The operator of a field machine reads a touch screen at his left hand. This part carries the screen beside the handrail.

- Below, it is welded to the flat outer face of a steel foot, 40 mm high. The foot's lower edge is the datum.
- Above, the screen's socket slips over the part: bore 28.1 mm, 45 mm deep, with its inner end 308 mm above the datum. A set screw presses 25 mm below that end.
- The screen weighs 1.3 kg, and its top edge stands 125 mm above the socket's inner end. The operator may also steady himself on it with 250 N.
- It stands in open weather.
- One for each machine, 25 a year.

The socket asks for a round post of 28 mm, and steel tube comes in that size. A 28 x 2 mm precision tube in mild steel S235 is sawn square at both ends and deburred, and needs no other work.

It is 310 mm long. It starts 2 mm below the foot's lower edge and is welded along the foot's whole 40 mm height. The free part is 268 mm, and the screen's top edge stands 125 mm higher, so a pull of 250 N there gives 98 N m. With a section modulus of 990 mm³ that is 99 MPa, well under the steel's 235 MPa yield.

The set screw needs no hole, because it bears on the tube's outside. The open lower end takes a push-in plug. The tube is powder coated together with the rails, but its top 45 mm is masked: a coat of 0.06 mm or more would bring it to at least 28.12 mm, too thick for the socket's 28.1 mm bore. The bare end is greased, and the socket covers it.

The model, in FreeCAD:

```python
"""Stanchion, upright along z.

Its lower end lies on z = 0, so the brief's datum, the foot's lower edge, is at z = 2. STANCHION_Z gives the heights of its ends above the ground.
"""

import FreeCAD as App
import Part
from FreeCAD import Vector

HANDRAIL_D = 28
HANDRAIL_WALL = 2
STANCHION_Z = (1590, 1900)


def round_tube(diameter, wall, length):
    outside = Part.makeCylinder(diameter / 2, length)
    bore = Part.makeCylinder(diameter / 2 - wall, length + 2, Vector(0, 0, -1))
    return outside.cut(bore)


post = round_tube(HANDRAIL_D, HANDRAIL_WALL, STANCHION_Z[1] - STANCHION_Z[0])

result = post
Part.show(result)
```
